- Foot of an exchangeable crimping applicator. It fits the press's clamp and passes the crimping force into a flat steel plate.
- Fixed by the clamp pattern: 101 mm wide, 6 mm thick, both ends bevelled 30° from upright with the sole wider than the top.
- Datum: the ram's axis. The sole reaches 70 mm left and 31 mm right of it.
- The applicator is pushed in from the front against a stop pin, whose face is 48 mm behind the axis. The plate's front edge is 45 mm in front.
- On top stands the applicator's body, from 66 mm left to 27 mm right and from 34 mm in front to 46 mm behind. Two anvils stand directly on the base, 30 mm wide together with a depth of 7 mm, between 3 and 10 mm in front of the axis.
- Load: 20 kN down through the anvils; about two million strokes a year.
- 600 are needed yearly.

Width, thickness and bevels follow the clamp pattern; the base is a plate of 101 x 92 x 6 mm. It is milled from C45 with its two dovetail ends.

The anvils press with 20,000 N / (30 x 7 mm) = 95 N/mm², always on the same spot. The base is hardened so that two million strokes a year do not wear a hollow there, which would change the crimp height. Grinding both sides afterwards makes them flat and parallel. The plate below supports the sole under the anvils, so 6 mm does not have to act as a beam.

Three countersunk M6 screws from below hold the body. They stand well away from the anvils, two at the left and one behind. Their heads are sunk 0.2 mm into the sole, so that the base never rocks on a screw.

The two rear corners enter the clamp first. They are cut back 5 mm across and 6 mm along, to find their way between lug and jaw.

The part in build123d (millimetres):

```python
"""Applicator base."""

from math import radians, tan
from build123d import *

CLEAR = {3: 3.4, 4: 4.5, 5: 5.5, 6: 6.6, 8: 9, 10: 11}
SUNK_HEAD = 2.24  # ISO 10642 head, in diameters
BASE_X, BASE_Y, BASE_T, BEVEL_ANGLE = (-70, 31), (-44, 48), 6, 30
BEVEL = BASE_T * tan(radians(BEVEL_ANGLE))
DOVETAIL_LEAD = (5, 6)  # across and along, on the corners that meet as the applicator goes in
BASE_SCREWS, BASE_SINK = [(-55, -22), (-55, 22), (10, 32)], 0.2
X, Y, Z = (1, 0, 0), (0, 1, 0), (0, 0, 1)
DOWN = (0, 0, -1)
CUT = Mode.SUBTRACT


def pad(sketch, axis, span, mode=Mode.ADD):
    """Extrudes a sketch over a span of an axis."""
    plane = {X: Plane.YZ.offset(min(span)), Y: Plane.XZ.offset(-min(span)), Z: Plane.XY.offset(min(span))}[axis]
    extrude(plane * sketch, abs(span[1] - span[0]), dir=axis, mode=mode)


def outline(corners):
    """A polygon; a corner's third number is its radius."""
    with BuildSketch() as sketch:
        with BuildLine():
            Polyline([c[:2] for c in corners], close=True)
        make_face()
        for u, v, radius in (c for c in corners if len(c) == 3):
            fillet(sketch.vertices().sort_by_distance((u, v, 0))[0], radius)
    return sketch.sketch


def lead_in(corner, size):
    """The triangle that comes off a corner; size is signed, toward the piece."""
    return outline([corner, (corner[0] + size[0], corner[1]), (corner[0], corner[1] + size[1])])


def facing(way, x, y, z):
    """A place whose z points along way."""
    return Location(Plane((x, y, z), x_dir=Y if way[0] else X, z_dir=way))


with BuildPart() as base:
    pad(outline([(BASE_X[0], 0), (BASE_X[1], 0), (BASE_X[1] - BEVEL, BASE_T), (BASE_X[0] + BEVEL, BASE_T)]), Y, BASE_Y)
    for x, inward in zip(BASE_X, (1, -1)):
        pad(lead_in((x, BASE_Y[1]), (inward * DOVETAIL_LEAD[0], -DOVETAIL_LEAD[1])), Z, (0, BASE_T), CUT)
    with Locations(*[facing(DOWN, x, y, BASE_SINK) for x, y in BASE_SCREWS]):
        CounterSinkHole(CLEAR[6] / 2, SUNK_HEAD * 6 / 2, BASE_T, 90)

result = base.part
```
